A small 24 V board gathers switch leads on a machine in a dusty panel shop. It needs a closed cover that a fitter can take off.

Datum: the board's centre, on the mounting surface.

- Board: 110 × 60 × 1.6 mm, its underside 8 mm up. Plugs stand along y = ±22.
- Leads leave upward through two split rubber strips, centred at y = ±22. Each strip fits a 96 × 11 mm opening with 2 mm corners, in a wall 2.5 mm thick.
- M4 threads in the surface at (±66, 0).
- Sheet metal closes the space 63 mm above the surface. On one of each machine's two boards, a turning steel lug also passes 56 mm above the surface, over the plugs at y = +22. The thickest lead, 7 mm across at y = −22, needs 28 mm above the cover to bend. The leads at y = +22 are 4 mm across and bend to a radius of 13 mm at their middle.
- No load but the pull of the leads.
- 240 a year, with no money for a mould.

With 240 a year and no mould, sintered PA12 suits a deep box with openings, and it insulates. It is built in one piece.

The inside is 115 × 65 mm, which leaves 2.5 mm round the board. Walls and roof are 2.5 mm, the thickness that the rubber strips grip. The box is 28 mm high. That gives 15.9 mm between board and roof for the plugs, and 35 mm above the roof for the leads to bend. Where the lug passes, only 28 mm is left. The 4 mm leads there need 17 mm: 2 mm for the strip's rim, 13 mm for the bend and 2 mm for half their thickness. That leaves 11 mm under the lug. They must be tied down beside the cover, so that none springs up into its way.

Two 96 × 11 mm openings lie straight over the rows of plugs. The plugs pass through them, so the cover can be lifted off once the strips are out and the plugs are pulled and drawn up through the openings.

An ear 3.5 mm thick stands out 12 mm at each end with a 4.5 mm hole for the M4 screw. The hole is 6 mm from the box's wall, so a screw head 7 mm across sits flat.

The part in build123d (millimetres):

```python
"""Board cover."""

from build123d import *

CLEAR = {3: 3.4, 4: 4.5, 5: 5.5, 6: 6.6, 8: 9, 10: 11, 12: 13.5, 20: 22}
SOCKET_Y = 22
BOX, BOX_WALL, BOX_HOLES, ENTRY_SLOT = (120, 70, 28), 2.5, [(-66, 0), (66, 0)], (96, 11)  # a closed cover over each board
SUB = Mode.SUBTRACT


def prism(sketch, z0, z1, plane=Plane.XY, mode=Mode.ADD):
    """Extrudes a sketch between two heights over a plane."""
    return extrude(plane.offset(z0) * sketch, amount=z1 - z0, dir=plane.z_dir, mode=mode)


def circles(d, points=((0, 0),)):
    with BuildSketch(mode=Mode.PRIVATE) as s:
        with Locations(*points):
            Circle(d / 2)
    return s.sketch


def outline(*corners):
    """A polygon; a third number rounds that corner."""
    turn = sum(a[0] * b[1] - a[1] * b[0] for a, b in zip(corners, corners[1:] + corners[:1]))
    with BuildSketch(mode=Mode.PRIVATE) as s:
        Polygon(*[c[:2] for c in corners[::1 if turn > 0 else -1]], align=None)
        for x, y, r in (c for c in corners if len(c) > 2 and c[2]):
            fillet(s.vertices().sort_by_distance((x, y, 0))[0], r)
    return s.sketch


def rect(x0, x1, y0, y1, r=0):
    return outline((x0, y0, r), (x1, y0, r), (x1, y1, r), (x0, y1, r))


def centred(w, h, r=0, at=(0, 0)):
    return rect(at[0] - w / 2, at[0] + w / 2, at[1] - h / 2, at[1] + h / 2, r)


def holes(d, z0, z1, points=((0, 0),), plane=Plane.XY):
    prism(circles(d, points), z0, z1, plane, SUB)


length, w, h = BOX
with BuildPart() as p:
    prism(centred(length, w, 4), 0, h)
    prism(centred(length + 24, 14, 3), 0, 3.5)
    prism(centred(length - 2 * BOX_WALL, w - 2 * BOX_WALL, 1.5), 0, h - BOX_WALL, mode=SUB)
    for y in (-SOCKET_Y, SOCKET_Y):  # the plugs pass through these
        prism(centred(*ENTRY_SLOT, 2, (0, y)), 0, h, mode=SUB)
    holes(CLEAR[4], 0, 3.5, BOX_HOLES)

result = p.part
```
